Our disinfection robot carries a one-litre peroxide bottle, 1.1 kg full, in front of its lift. Design what it stands on. The same part must keep drips off the lead screw behind.

The bottle is 130 wide, 56 deep and 156 high, with a heel rounded by 14. Two posts, 64 apart and 20 wide, offer flush front faces with M4 threads. Take the lowest pair that is free for your part as zero: further pairs sit at 224 for a catch cup, and at 256 and 324 for two pumps, all of which mount in front of your part and share its screws. The bottle's base belongs at -28.

Below, a catch basin's rim reaches up to -36, and what runs down the bottle should fall into it. The upper deck is at 412. The body's skin is 60 in front of the posts, with an opening 133 wide for the bottle. A closed hatch keeps the bottle from tipping out. Bumps may treble its weight. 200 a year.

One L-shaped sheet does both jobs: its short leg is the shelf and its long leg the splash wall. I cut it by laser from 1.5 mm stainless 304, which stands peroxide without a coating that could chip, and bend it once.

The wall is 112 mm wide, so it covers both posts and the gap between them, and it ends 8 mm above the top pump screws. Four pairs of 4.5 mm holes match the posts. The lowest pair holds the cradle alone; the others are shared with cup and pumps.

The shelf reaches 44 mm forward from the posts. That supports the bottle past its middle but ends just short of the front heel, so drips run round the heel and fall into the basin. At the sides the shelf reaches 5 mm under the heel; there, as at the back, drips wet the shelf first, and what it doesn't hold runs off its edges into the basin. Full and trebled by a bump, the bottle puts 32 N about 30 mm in front of the bend: 32 x 30.5 / 42 = 23 MPa, far below yield.

The part in build123d (millimetres):

```python
"""Bottle cradle. Heights count from the floor, so the brief's zero is z = 480; the posts' front faces are at y = -122, and -y is forward."""

import math
from functools import cache
from build123d import *

SCREW_Y = -107
POST_X = 32
POST = (20, 30)
POST_FRONT = SCREW_Y - POST[1] / 2
CRADLE_T, SHELF_Z, CRADLE_TOP = 1.5, 452, 812
CUP_Z = 678
PUMP_Z = 770
PUMP_EAR = 34
CRADLE_SCREW_Z = 480
CLEARANCE = {3: 3.4, 4: 4.5, 5: 5.5, 6: 6.6, 8: 9}
UP = (0, 0, 1)
BACK = (0, 1, 0)
HANGING = (Align.CENTER, Align.CENTER, Align.MAX)
CUT = Mode.SUBTRACT


def facing(point, axis):
    return Location(Plane(origin=point, z_dir=axis))


def outline(corners):
    """A sketch through corners (x, y), rounded where one is (x, y, radius)."""
    if sum(a[0] * b[1] - a[1] * b[0] for a, b in zip(corners, corners[1:] + corners[:1])) < 0:
        corners = corners[::-1]
    with BuildSketch() as sketch:
        Polygon(*[c[:2] for c in corners], align=None)
        for c in corners:
            if len(c) == 3 and c[2] > 0:
                fillet(sketch.vertices().sort_by_distance((c[0], c[1], 0))[0], c[2])
    return sketch.sketch


def inset(corners, t):
    """The open line that runs t to the left of these corners."""
    ways = [(Vector(b[:2]) - Vector(a[:2])).normalized() for a, b in zip(corners, corners[1:])]
    moved = []
    for c, before, after in zip(corners, ways[:1] + ways, ways + ways[-1:]):
        p = Vector(c[:2]) + Vector(UP).cross(before + after) * (t / (1 + before.dot(after)))
        moved.append((p.X, p.Y, *[r - math.copysign(1, before.cross(after).Z) * t for r in c[2:]]))
    return moved


def strip(corners, t):
    """The section of a wall or a bent sheet: t thick to the left of its corners."""
    return outline(corners + inset(corners, t)[::-1])


def drilled(places, d, depth):
    with Locations(*places):
        Cylinder(d / 2, depth, align=HANGING, mode=CUT)


@cache
def make_cradle():
    """Carries the bottle, and shields the lift from drips."""
    heights = (CRADLE_SCREW_Z, CUP_Z + 26, PUMP_Z - PUMP_EAR, PUMP_Z + PUMP_EAR)
    with BuildPart() as part:
        extrude(Plane.YZ * strip([(-166, SHELF_Z - CRADLE_T), (POST_FRONT, SHELF_Z - CRADLE_T, 3.5), (POST_FRONT, CRADLE_TOP)], CRADLE_T), 56, both=True)
        drilled([facing((side * POST_X, POST_FRONT, z), BACK) for side in (-1, 1) for z in heights], CLEARANCE[4], CRADLE_T)
    return part.part


result = make_cradle()
```
